- Lower leg of a walking robot, between the knee's housing and a rubber foot.
- Datum: knee axis, on the leg's middle line; x forward, distances down.
- Housing: a flat floor whose underside is 33.5 down. M3 bolts at x = 12.5, ±7.5 across, and at x = -1.5, ±9 across.
- Foot: a dome 18 across with a flat top, 134.5 down at x = 8. An M3 thread opens upward in its middle, and worn feet are replaced with a screwdriver while the lower leg is off the housing.
- Loads: 16 N up through the foot. If the foot jams, the knee drive stalls at 3.4 N m.
- White; knocks against furniture are normal.
- 3,000 are needed each year.

A jammed foot pushes back with 3.4 / 0.1345 = 25 N. Over the 101 mm up to the bolts that gives 2.55 N m. The bolt rows are 14 mm apart, so each row takes 182 N and each M3 bolt 91 N, which is light work.

A channel resists this bending with little metal. The shin is 1.5 mm aluminium 5052-H32, laser-cut, folded and powder coated white. Its web tapers from 30 to 27 mm, and two walls fold back by 84°. Web and walls are slotted.

Four tabs make the ends. The web's upper tab takes the front bolts, and a tab on each wall takes a rear one, so both walls are tied to the housing. The lower tab is 18 deep and backs the foot's flat top.

With the shin off the housing, the foot's screw is driven from inside, through a half-round notch, 6 mm wide, in the upper tab's rear edge, in line with it. The tabs are folded first, while the blank is flat, then the walls.

CAD program (build123d, mm):

```python
"""Shin. A tapered channel. The knee axis is z, x points forward and y up, so the shin runs down -y. Tabs of the web and of both walls take the bolts, and a fourth one the foot."""

from math import atan2, degrees, dist, radians, tan
from build123d import *

T = BEND_R = 1.5  # every bend has an inside radius of one thickness
CORNER = T + BEND_R
RELIEF = 1.5  # notch beside a bend that would tear
M3_CLEAR = 3.2
SHIN_LENGTH = 134.5
FOOT_X = 8
KNEE_DROP = 33.5
SHIN_BOLTS, SHIN_TOP_TAB, WALL_TAB = ((12.5, 7.5), (-1.5, 9)), (12, 8.5), (12.5, 9.5)
SHIN_FRONT, SHIN_TOP_W, SHIN_FOOT_W, SHIN_FOLD, SHIN_GAP = 19.5, 15, 13.5, 84, 0.3
SHIN_WALL_TOP, SHIN_WALL_LOW, SHIN_WALL_END, SHIN_WALL_CUT = 22, 20, 18, 9
SHIN_SLOT, SHIN_SLOT_Y, WALL_SLOT, WALL_SLOT_AT = (62, 5), -91, (35, 3.5), (-18, 7.5)
SHIN_TOP_NECK, SHIN_FOOT_NECK, SHIN_FOOT_TAB = 7, 7, (13, 18)
DRIVER_HOLE = 6
ONWARD = (Align.CENTER, Align.MIN)


def mirrored(corners):
    """The corners of a right half, and after them those of the left."""
    return [*corners, *((-x, *rest) for x, *rest in reversed(corners) if x)]


def outline(corners):
    """A face through corners (x, y), or (x, y, radius) where they are rounded."""
    with BuildSketch() as shape:
        Polygon(*[c[:2] for c in corners], align=None)
        for x, y, *radius in corners:
            if radius:
                fillet(shape.vertices().sort_by_distance((x, y, 0))[0], radius[0])
    return shape.sketch


def setback(angle, radius=CORNER):
    """From the sharp corner of a fold to where its radius begins."""
    return radius * tan(radians(angle / 2))


def bend_frame(face, a, b, angle, t):
    """The place of the edge a-b, and the height of the bend's axis over it."""
    edge = face.location * Pos((a[0] + b[0]) / 2, (a[1] + b[1]) / 2) * Rot(0, 0, degrees(atan2(b[1] - a[1], b[0] - a[0])))
    return edge, 2 * t if angle > 0 else -t


def beyond_bend(face, a, b, angle, t=T):
    """The plane of the flat that follows a bend: x runs from a to b about their middle, y away from the bend."""
    edge, height = bend_frame(face, a, b, angle, t)
    return Plane(edge * Pos(0, 0, height) * Rot(angle, 0, 0) * Pos(0, 0, -height))


def bend(face, a, b, angle, t=T):
    """Edge flange: bends the sheet that lies on face, right of its edge a-b, toward +z by angle. Gives the next flat's plane."""
    edge, height = bend_frame(face, a, b, angle, t)
    with BuildSketch(Plane(edge * Rot(90, 0, 0))) as section:
        Rectangle(dist(a, b), t, align=ONWARD)
    revolve(section.sketch, Axis((edge * Pos(0, 0, height)).position, Plane(edge).x_dir * (1 if angle > 0 else -1)), abs(angle))
    return beyond_bend(face, a, b, angle, t)


def seen_on(face, spots):
    """Points of the piece, in the coordinates of one of its flats."""
    return [tuple(face.to_local_coords(Vector(*spot)))[:2] for spot in spots]


def holes(spots, diameter):
    with BuildSketch() as pattern:
        with Locations(*spots):
            Circle(diameter / 2)
    add(pattern.sketch, mode=Mode.SUBTRACT)


def slot(at, size, angle=0):
    with BuildSketch() as shape:
        with Locations(at):
            SlotOverall(*size, rotation=angle)
    add(shape.sketch, mode=Mode.SUBTRACT)


SHIN_WEB = Plane((SHIN_FRONT, 0, 0), x_dir=(0, 0, 1), z_dir=(-1, 0, 0))

web, (front_bolt, rear_bolt) = SHIN_WEB, SHIN_BOLTS
a = (SHIN_TOP_W - setback(SHIN_FOLD), -KNEE_DROP - T - SHIN_GAP)  # the fold ends under the walls' tabs, so that the punch passes them
b = (SHIN_FOOT_W - setback(SHIN_FOLD), T + SHIN_GAP - SHIN_LENGTH)
half, top, low, axis = dist(a, b) / 2, -KNEE_DROP - CORNER, CORNER - SHIN_LENGTH, SHIN_FRONT - CORNER - FOOT_X
with BuildPart() as shin:
    wall = bend(web, a, b, SHIN_FOLD)
    level = top - CORNER * wall.z_dir.Y - wall.origin.Y  # the wall leans, and its tab lies level
    near, far = (((level - v * wall.y_dir.Y) / wall.x_dir.Y, v) for v in (SHIN_WALL_TOP - WALL_TAB[0], SHIN_WALL_TOP))
    notch = [(near[0] + T / 2, near[1], 0.6), (near[0] + T / 2, near[1] - RELIEF, 0.6), (-half - T, near[1] - RELIEF), (-half - T, 0)]
    with BuildSketch(wall):
        add(outline([(-half, 0), (half, 0), (half, SHIN_WALL_END, 1), (half - SHIN_WALL_CUT, SHIN_WALL_LOW), far, near, *notch]))
        slot(WALL_SLOT_AT, WALL_SLOT)
    extrude(amount=T)
    tab = bend(wall, near, far, wall.z_dir.get_angle(Vector(0, -1, 0)))
    with BuildSketch(tab):
        add(outline(mirrored([(dist(near, far) / 2, 0), (dist(near, far) / 2, WALL_TAB[1], 2)])))
        holes(seen_on(tab, [(rear_bolt[0], -KNEE_DROP, rear_bolt[1])]), M3_CLEAR)
    extrude(amount=T)
    mirror(about=Plane.XY)
    with BuildSketch(web):
        add(outline(mirrored([
            (SHIN_FOOT_NECK, low), (SHIN_FOOT_NECK, low + RELIEF, 0.6), (SHIN_FOOT_NECK + RELIEF, low + RELIEF, 0.6), (SHIN_FOOT_NECK + RELIEF, b[1]), b,
            a, (a[0], a[1] + T), (SHIN_TOP_NECK + RELIEF, a[1] + T), (SHIN_TOP_NECK + RELIEF, top - RELIEF, 0.6), (SHIN_TOP_NECK, top - RELIEF, 0.6), (SHIN_TOP_NECK, top),
        ])))
        slot((0, SHIN_SLOT_Y), SHIN_SLOT, 90)
    extrude(amount=T)
    with BuildSketch(bend(web, (-SHIN_TOP_NECK, top), (SHIN_TOP_NECK, top), 90)):
        wide, long = SHIN_TOP_TAB
        add(outline(mirrored([(SHIN_TOP_NECK, 0), (wide, 0, 1), (wide, long, 2)])))
        holes([(side * front_bolt[1], SHIN_FRONT - CORNER - front_bolt[0]) for side in (-1, 1)], M3_CLEAR)
        holes([(0, axis)], DRIVER_HOLE)
    extrude(amount=T)
    with BuildSketch(bend(web, (SHIN_FOOT_NECK, low), (-SHIN_FOOT_NECK, low), 90)):
        wide, long = SHIN_FOOT_TAB
        add(outline(mirrored([(SHIN_FOOT_NECK, 0), (wide, 0, 1), (wide, long, 2)])))
        holes([(0, axis)], M3_CLEAR)
    extrude(amount=T)

result = shin.part
```
